Grease sticks to a tank's wall and hides how much is left. A turning arm in the lowest tank section is to carry a part that peels it off and sends it inward.

Heights are from the arm's underside, distances from the shaft's axis.

The arm has an upright with a flat outer face 91 mm out. It is 40 mm wide up to a height of 30 mm, then narrows to 20 mm at 90 mm. Two M4 screws stand on its centre line, 30 and 75 mm up.

The wall is clear polycarbonate and has to stay clear. Its inside radius is 100.3 mm at a height of 15.5 mm and shrinks to 99.6 mm at 91.5 mm. Only this stretch is wiped, since the motor has little torque to spare in cold grease.

The arm turns one way only, at 21 rpm, in NLGI 2 grease at -20 to 60 °C. 2,000 a year are needed.

The wall must not be scratched, which rules out a steel edge. I choose acetal: it slides well and hardly swells. A flat piece needs no mould, so it is cut by laser from 2 mm sheet.

It lies on the outside of the upright. Its leading edge is slanted to follow the bore, from 37.4 mm ahead of the screws at a height of 15.5 mm to 35.5 mm at 91.5 mm, where the bore is tightest. There its outer edge is at a radius of √(93² + 35.5²) = 99.55 mm. That leaves about 0.05 mm along the whole straight edge. An upright edge with the same gap at the top would stand 0.75 mm off the wall at the bottom, and a film of grease that thick can still hide the level.

The sheet meets the wall at 21 to 22°, like a scraper, so grease is lifted and led inward. The leading part overhangs the upright by 17 to 25.5 mm. At 2 mm thickness it can give way if the shaft runs slightly off centre.

From 14 to 95 mm high, it covers the stretch to be wiped and little more. The corners have a radius of 4 mm.

CAD program (build123d, mm):

```python
"""Wiper. Its leading edge runs just clear of the wall of the tank's lowest section, at 21 to 22 degrees to it, and peels the grease inward.

Drawn lying flat: x = 0 is the screws' line and -x leads, y is the height above the arm's underside, z = 0 is the upright's outer face.
"""

from math import sqrt
from build123d import *

CUT = Mode.SUBTRACT
TANK_R = 103.5
TANK_WALL = 3.5
PADDLE_T = 4
ARM_TIP = 10
ARM_X = 87
WIPER_T, WIPER_Z, WIPER_SCREWS = 2, (14, 95), (30, 75)


def outline(points, plane=Plane.XY):
    """A closed face; a third number rounds that corner."""
    face = Face(Wire.make_polygon([p[:2] for p in points]))
    for x, y, *radius in points:
        if radius:
            face = face.fillet_2d(radius[0], [face.vertices().sort_by_distance((x, y, 0))[0]])
    return plane * face


BORE_R = TANK_R - TANK_WALL

(low, high), face = WIPER_Z, ARM_X + PADDLE_T + WIPER_T
# The bore narrows from BORE_R + 0.3 at a height of 15.5 to BORE_R - 0.4 at 91.5; the edge follows it, 0.05 clear
edge_low, edge_high = [-sqrt((BORE_R + 0.25 - 0.7 * (z - 15.5) / 76) ** 2 - face**2) for z in WIPER_Z]
with BuildPart() as wiper:
    with BuildSketch():
        add(outline([(edge_low, low, 4), (ARM_TIP, low, 4), (ARM_TIP, high, 4), (edge_high, high, 4)]))
        with Locations(*[(0, z) for z in WIPER_SCREWS]):
            Circle(2.25, mode=CUT)
    extrude(amount=WIPER_T)

result = wiper.part
```
